Design the moving table of a linear axis, 1,000 a year, for 920 N of load and 3,400 N of thrust. Datum: profile underside, mid-plane, table middle. Tools bolt on at z 52: M4 at x ±15, y ±12.5 and ±37.5; ring seats 7 H7 at (0, ±10), (0, ±30), (±10, 0). Two runner blocks, 27 wide, tops at z 18, sit at y ±57 with M3 threads on 20 x 15. The 12 mm screw runs at z 26 with a 23 x 25 nut from y 0. The nut's housing joins at z 24 by M4 at (±11, -21.5) and 4 mm dowels at (±11, -28.5); its boss, 24 wide, reaches z 38 and y -17. The profile's cavity is 34 wide, its slot 15 up to z 40. A 23 mm cover strip crosses lengthwise. Stops meet the table at y ±75. Grease from either side must reach nut and blocks. Side magnets trip switches.

The strip needs a closed tunnel through the table, which is awkward to mill, so I extrude the section in 6063-T6 and machine the rest. The die also gives the grease duct in the neck.

The neck is 14 mm wide in the 15 mm slot. Below it the body is an arch with a 13.5 mm opening, so the screw is laid in from below with its nut on. The runner block seat and the housing joint are milled in one set-up, with a reference edge on one side.

The tunnel, 24 x 3 mm, leaves a 3 mm roof, or 1.4 mm under the 1.6 mm ring seats. The M4 threads pass beside it with 1 mm of wall. The table is 92 mm long; beyond it only the arch runs on to 150 mm, which frees all eight runner screws from above and meets the stops. Slanted drillings pass under the tunnel from each side to the duct, and others lead on to nut and blocks.

The part in build123d (millimetres):

```python
"""Carriage. y = 0 is the middle of the table; heights count from the profile's underside."""

import math
from build123d import *

AXIS_Z = 26
TOP_Z = 52
CARRIAGE_L = 150
PITCH = {2.5: 0.45, 3: 0.5, 4: 0.7}
M3_CLOSE = 3.2
M3_HEAD_BORE = 6
DRILL_POINT = 140
HOLE_BREAK = 0.15
DIE_R = 0.4
RAIL_Z = 5
SEAT_STOCK = 0.4
DOWEL_GRIP = 0.02
NUT_L = 25
RUNNER_W = 27
RUNNER_H = 13
RUNNER_HOLES = (20, 15)
RUNNER_Y = 57
RUNNER_TOP = RAIL_Z + RUNNER_H
OIL_D = 2
TABLE_W, TABLE_L, TABLE_Z, TABLE_R, TABLE_STOCK = 39.5, 92, 40.7, 1.5, 0.2
TABLE_HOLES, TABLE_THREAD = (30, 25), 7  # 8 x M4 for the load
RING_D, RING_DEPTH = 7, 1.6  # 7 H7 for centring rings
RINGS = [(0, -30), (0, -10), (-10, 0), (10, 0), (0, 10), (0, 30)]
SIDE_HOLES_Y, SIDE_HOLE_Z, SIDE_THREAD = (-33, -17, 17, 33), 49, 5
NIPPLE_Z = 46
NIPPLE_SEAT = (6.5, 1.8)
NIPPLE_SHANK = (4, 2.5)
NECK_W, BODY_W = 14, 32.6
BODY = [(NECK_W / 2, 36.3), (BODY_W / 2, 30.1)]
ARCH_W = 13.5  # open below, so that the screw is laid in with its nut on
TUNNEL_W, TUNNEL_H, TUNNEL_Z = 24, 3, 46
FOOT_Z, FOOT_GRIP = 36, 11
EDGE_H, POCKET_PLAY = 2, 0.3
WAIST_Y, WAIST_Z = 39, 24  # between the runner blocks the body ends at the nut housing's joint
BAY_PLAY, BAY_END, BAY_R = 0.3, 3, 3.5  # the pocket round housing and nut
MAGNET_L, MAGNET_W, MAGNET_PLAY, MAGNET_Y, MAGNET_Z = 6, 3, 0.1, -42, 27.5  # trips reed switches at the profile's slots
BOSS_L = 17
BOSS_W = 24
BOSS_TOP = AXIS_Z + BOSS_W / 2
HOUSING_X, HOUSING_SCREW_Y, HOUSING_DOWEL_Y = 11, -21.5, -28.5
HOUSING_DOWEL_D, HOUSING_DOWEL_L = 4, 12  # half of it stands in the carriage
INLET_D, INLET_ANGLE = 2, 15
DUCT_D, DUCT_Z, PLUG_THREAD = 3, 41, 5  # along the neck, closed by an M4 plug at each end
OUTLET_D = 2.5
JET_Y = -13.3
SEAL_GAP = 0.1
FEED_D, FEED_Y, FEED_ANGLE = 1.7, 35, 36
TUBE_IN = 5
TUBE_PLAY = 0.05
PEG_D = 2.5
PEG_L = 6
PEG_X = 8
PEG_Z = 43.7
CAP_L = (CARRIAGE_L - TABLE_L) / 2
CAP_SCREW_X, CAP_SCREW_Z, CAP_THREAD = 16, 48.6, 4.2
UP = (Align.CENTER, Align.CENTER, Align.MIN)
DOWN = (Align.CENTER, Align.CENTER, Align.MAX)


def facing_y(y, way=1):
    """A face across the axis that looks along +y or -y. Its own x and y are the product's x and z, mirrored in x when it looks along +y."""
    return Plane(origin=(0, y, 0), x_dir=(-way, 0, 0), z_dir=(0, way, 0))


def facing_x(x, y=0, z=0):
    """A point on a side face, looking outward."""
    return Plane(origin=(x, y, z), x_dir=(0, 1, 0), z_dir=(math.copysign(1, x), 0, 0))


def symmetric(half):
    """A section from the corners (x, z, radius) of its right half."""
    corners = [*half, *[(-x, z, r) for x, z, r in reversed(half)]]
    with BuildSketch() as section:
        with BuildLine():
            Polyline(*[c[:2] for c in corners], close=True)
        make_face()
        for x, z, r in corners:
            if r:
                fillet(section.vertices().sort_by_distance((x, z, 0))[0], r)
    return section.sketch


def turned(outline):
    """A solid of revolution about z, from its corners (radius, z)."""
    with BuildPart() as solid:
        with BuildSketch(Plane.XZ):
            with BuildLine():
                Polyline(*outline, close=True)
            make_face()
        revolve(axis=Axis.Z)
    return solid.part


def point_of(d):
    return d / 2 / math.tan(math.radians(DRILL_POINT / 2))


def drill_depth(d, thread):
    """The full diameter of the core hole ends 1.5 pitches and a little under the tap."""
    return round(thread + 1.5 * PITCH[d] + 0.1, 1)


def drilled(d, depth):
    """The room of a blind drilled hole, from z = 0 downward."""
    return turned([(0, 0), (d / 2, 0), (d / 2, -depth), (0, -depth - point_of(d))])


def reamed(d, depth):
    """The room of a blind reamed hole with a broken mouth, from z = 0 downward."""
    return turned([(0, 0), (d / 2 + HOLE_BREAK, 0), (d / 2, -HOLE_BREAK), (d / 2, -depth), (0, -depth - point_of(d))])


def tapped(d, thread):
    """The room of a blind tapped hole, from z = 0 downward."""
    r, core, deep = d / 2, (d - PITCH[d]) / 2, drill_depth(d, thread)
    return turned([(0, 0), (r + HOLE_BREAK, 0), (r, -HOLE_BREAK), (r, -thread), (core, -thread), (core, -deep), (0, -deep - point_of(2 * core))])


def carriage_section():
    """The extrusion, with stock on the tool face and the runner blocks' seat: table, neck and arched body, with the strip's tunnel and the grease duct."""
    edge, under, seat = RUNNER_W / 2 - SEAT_STOCK, RUNNER_TOP - EDGE_H, RUNNER_TOP - SEAT_STOCK
    corners = [(TABLE_W / 2, TABLE_Z), (NECK_W / 2, TABLE_Z), *BODY, (BODY_W / 2, under), (edge, under), (edge, seat)]
    with BuildSketch() as section:
        add(symmetric([(TABLE_W / 2, TOP_Z + TABLE_STOCK, TABLE_R), *[(x, z, DIE_R) for x, z in corners]][::-1]))
        SlotCenterToCenter(2 * AXIS_Z, ARCH_W, rotation=90, mode=Mode.SUBTRACT)
        fillet(section.vertices().sort_by_distance((0, seat, 0))[:2], DIE_R)
        with Locations((0, TUNNEL_Z + TUNNEL_H / 2)):
            RectangleRounded(TUNNEL_W, TUNNEL_H, DIE_R, mode=Mode.SUBTRACT)
        with Locations((0, DUCT_Z)):
            Circle(DUCT_D / 2, mode=Mode.SUBTRACT)
    return section.sketch


RUNNER_SCREWS = [(x * RUNNER_HOLES[0] / 2, end * RUNNER_Y + y * RUNNER_HOLES[1] / 2) for end in (-1, 1) for y in (-1, 1) for x in (-1, 1)]
HOUSING_SCREWS = [(-HOUSING_X, HOUSING_SCREW_Y), (HOUSING_X, HOUSING_SCREW_Y)]
HOUSING_DOWELS = [(-HOUSING_X, HOUSING_DOWEL_Y), (HOUSING_X, HOUSING_DOWEL_Y)]
HOUSING_DOWEL_HOLE = HOUSING_DOWEL_L / 2 + 1
BAY_W, BAY_Y, BAY_Z = BOSS_W + 2 * BAY_PLAY, (-BOSS_L - BAY_PLAY, NUT_L + BAY_END), BOSS_TOP + SEAL_GAP
CAP_SCREWS = [(-CAP_SCREW_X, CAP_SCREW_Z), (CAP_SCREW_X, CAP_SCREW_Z)]
PEGS = [(-PEG_X, PEG_Z), (PEG_X, PEG_Z)]
PEG_HOLE = PEG_L + 1
MAGNET_SEAT = MAGNET_W + MAGNET_PLAY
NIPPLE_HOLE = NIPPLE_SEAT[1] + NIPPLE_SHANK[1] + 1
INLET_L = TABLE_W / 2 / math.cos(math.radians(INLET_ANGLE))
INLETS = [Plane(origin=(side * TABLE_W / 2, 0, DUCT_Z + INLET_L * math.sin(math.radians(INLET_ANGLE))), x_dir=(0, 1, 0),
                z_dir=Vector(side, 0, 0).rotate(Axis.Y, -side * INLET_ANGLE)) for side in (-1, 1)]
FEED_L = (DUCT_Z - WAIST_Z) / math.cos(math.radians(FEED_ANGLE))
FEED_WAYS = [Vector(0, 0, -1).rotate(Axis.Y, -end * FEED_ANGLE) for end in (-1, 1)]
FEEDS = [Plane(origin=Vector(0, end * FEED_Y, DUCT_Z) + way * FEED_L, x_dir=(0, 1, 0), z_dir=way) for end, way in zip((-1, 1), FEED_WAYS)]

ends = (-1, 1)
with BuildPart() as carriage:
    with BuildSketch(Plane.XZ):
        add(carriage_section())
    extrude(amount=CARRIAGE_L / 2, both=True)
    with Locations((0, 0, TOP_Z)):
        Box(TABLE_W, CARRIAGE_L, 1, align=UP, mode=Mode.SUBTRACT)
    with Locations(*[(0, end * (TABLE_L + CAP_L) / 2, FOOT_Z) for end in ends]):  # beyond the table only the arch is left; its ends meet the buffers
        Box(TABLE_W, CAP_L, TOP_Z, align=UP, mode=Mode.SUBTRACT)

    # Tool face
    with Locations((0, 0, TOP_Z)):
        with GridLocations(*TABLE_HOLES, 2, 4):
            add(tapped(4, TABLE_THREAD), mode=Mode.SUBTRACT)
        with Locations(*RINGS):
            Cylinder(RING_D / 2, RING_DEPTH, align=DOWN, mode=Mode.SUBTRACT)

    # Seat of both runner blocks, with a reference edge on -x
    with Locations((POCKET_PLAY / 2, 0, RUNNER_TOP)):
        Box(RUNNER_W + POCKET_PLAY, CARRIAGE_L, EDGE_H, align=DOWN, mode=Mode.SUBTRACT)
    with Locations((0, 0, FOOT_Z)):
        with Locations(*RUNNER_SCREWS):
            Cylinder(M3_HEAD_BORE / 2, FOOT_Z - RUNNER_TOP - FOOT_GRIP, align=DOWN, mode=Mode.SUBTRACT)
            Cylinder(M3_CLOSE / 2, FOOT_Z - RUNNER_TOP, align=DOWN, mode=Mode.SUBTRACT)

    # Joint of the nut housing, with M4 and dowel holes, and the pocket for its boss and the nut
    Box(TABLE_W, 2 * WAIST_Y, WAIST_Z, align=UP, mode=Mode.SUBTRACT)
    with BuildSketch():
        with Locations((0, sum(BAY_Y) / 2)):
            RectangleRounded(BAY_W, BAY_Y[1] - BAY_Y[0], BAY_R)
    extrude(amount=BAY_Z, mode=Mode.SUBTRACT)
    with Locations(*HOUSING_SCREWS):
        Cylinder(4 / 2, FOOT_Z, align=UP, mode=Mode.SUBTRACT)
    with Locations(*[Plane(origin=(x, y, WAIST_Z), z_dir=(0, 0, -1)) for x, y in HOUSING_DOWELS]):
        add(reamed(HOUSING_DOWEL_D - DOWEL_GRIP, HOUSING_DOWEL_HOLE), mode=Mode.SUBTRACT)

    # End faces: M3 for the caps, holes for the strip guides' pegs, M4 for the duct's plugs
    with Locations(*[facing_y(end * TABLE_L / 2, end) for end in ends]):
        with Locations(*CAP_SCREWS):
            add(tapped(3, CAP_THREAD), mode=Mode.SUBTRACT)
        with Locations(*PEGS):
            add(reamed(PEG_D, PEG_HOLE), mode=Mode.SUBTRACT)
        with Locations((0, DUCT_Z)):
            add(tapped(4, PLUG_THREAD), mode=Mode.SUBTRACT)

    # Sides: M2.5 for accessories, seats of the nipples and of the magnets
    with Locations(*[facing_x(side * TABLE_W / 2, y, SIDE_HOLE_Z) for side in ends for y in SIDE_HOLES_Y]):
        add(tapped(2.5, SIDE_THREAD), mode=Mode.SUBTRACT)
    with Locations(*[facing_x(side * TABLE_W / 2, 0, NIPPLE_Z) for side in ends]):
        Cylinder(NIPPLE_SEAT[0] / 2, NIPPLE_SEAT[1], align=DOWN, mode=Mode.SUBTRACT)
        add(drilled(NIPPLE_SHANK[0], NIPPLE_HOLE), mode=Mode.SUBTRACT)
    with BuildSketch(*[facing_x(side * BODY_W / 2, MAGNET_Y, MAGNET_Z) for side in ends]):
        SlotCenterToCenter(MAGNET_L, MAGNET_SEAT)
    extrude(amount=-MAGNET_SEAT, mode=Mode.SUBTRACT)

    # Grease: from either nipple under the tunnel to the duct; from there down to the nut housing, and past the arch to each tube
    with Locations(*INLETS):
        add(drilled(INLET_D, INLET_L), mode=Mode.SUBTRACT)
    with Locations((0, JET_Y, DUCT_Z)):
        Cylinder(OUTLET_D / 2, DUCT_Z - BAY_Z, align=DOWN, mode=Mode.SUBTRACT)
    with Locations(*[feed.offset(OIL_D) for feed in FEEDS]):
        add(drilled(FEED_D, OIL_D + FEED_L), mode=Mode.SUBTRACT)
        add(drilled(OIL_D + TUBE_PLAY, OIL_D + TUBE_IN), mode=Mode.SUBTRACT)

result = carriage.part
```
